After winding, each stator slot of a servo motor has to be shut toward the rotor, and the two coils that share it belong to different phases and must be kept apart. Twelve slots, 36,000 pieces a year.

Distances are from the shaft's axis along the slot's centreline. The slot is lined with 0.25 mm film. Its lips leave a mouth 3 mm wide at 38.7 mm and slope outward at 20° until they meet the flanks at 40.1 mm, 5.3 mm from the centreline. The lined bottom is at 54.75 mm. Copper starts 41 mm out along each tooth, and the teeth stand 15° to either side. Between the coils a lane 3 mm wide stays free.

The liner is 63 mm long, as is the core with its two end plates. The piece slides in from one end and is varnished. It should lap each lip by at least 3 mm. The drive is 200 V; the winding runs at about 110 °C.

One T-shaped piece does both jobs. Its head closes the mouth from inside: it is 9.6 mm wide and its underside follows the 20° lips, so it laps each by 3.5 mm. It stands 0.05 mm off the film, which lets it slide in over 63 mm. The head's back is flat at 40.9 mm, below the copper.

The stem runs down the free lane to 54.6 mm, 0.15 mm short of the lined bottom, and parts the phases over the slot's full depth. It is 2.2 mm thick at the head and about 1.7 mm at the tip. That leaves at least 0.4 mm on each side in the 3 mm lane, and the 1° taper lets it out of the mould.

Glass-filled PBT stays stiff at 110 °C and insulates. Moulding suits a thin constant section at 36,000 a year, with the stem in one half and the head in the other.

The model, in CadQuery:

```python
"""Slot wedge. The head shuts the slot and laps each lip of the liner by 3.5; the stem stands in the free lane between the coils and parts the two phases."""

from math import cos, radians, sin, tan
import cadquery as cq

STACK_X = 36
SHIELD_X = 91
DRAFT = 1
SHEET = 0.5
SPIGOT_SHEETS = 5
CORE_X, CORE_END_X = STACK_X - SPIGOT_SHEETS * SHEET, SHIELD_X + SPIGOT_SHEETS * SHEET
CORE_L = CORE_END_X - CORE_X
TEETH = 12
TOOTH_W = 10
SLOT_MOUTH = 3
TOOTH_STEP = 360 / TEETH
SHOE_R = 40
SHOE_SLOPE = 20
YOKE_R = 55
LINER_T = 0.25
WEDGE_BACK_R, WEDGE_W, WEDGE_PLAY, SEPARATOR_T, SEPARATOR_R = 40.9, 9.6, 0.05, 2.2, 54.6
INSULATOR_T = 1.5


def turned(point, angle):
    x, y = point
    c, s = cos(radians(angle)), sin(radians(angle))
    return (x * c - y * s, x * s + y * c)


def slot_side(r, inset=0):
    """A point on a tooth's flank, r from the axis, seen from the slot that lies along +x."""
    return turned((r, -TOOTH_W / 2 - inset), TOOTH_STEP / 2)


def both_sides(points):
    return [*points, *[(x, -y) for x, y in reversed(points)]]


def slot_wall(inset, mouth):
    """The corners of half a slot, inset from the iron: the shoe's tip, its root and the yoke."""
    root = slot_side(SHOE_R + inset * tan(radians(90 - SHOE_SLOPE - TOOTH_STEP / 2) / 2), inset)
    tip = (root[0] - (root[1] - mouth / 2) * tan(radians(SHOE_SLOPE)), mouth / 2)
    return [tip, root, (YOKE_R - inset, root[1] + (YOKE_R - inset - root[0]) * tan(radians(TOOTH_STEP / 2)))]


LINER_L = CORE_L + 2 * INSULATOR_T

lap = [slot_wall(LINER_T + WEDGE_PLAY, width)[0] for width in (SLOT_MOUTH, WEDGE_W)]
tip = SEPARATOR_T / 2 - (SEPARATOR_R - WEDGE_BACK_R) * tan(radians(DRAFT))
wedge = (
    cq.Workplane("XY")
    .polyline(both_sides([*lap, (WEDGE_BACK_R, WEDGE_W / 2), (WEDGE_BACK_R, SEPARATOR_T / 2), (SEPARATOR_R, tip)]))
    .close()
    .extrude(LINER_L)
)

result = wedge
```
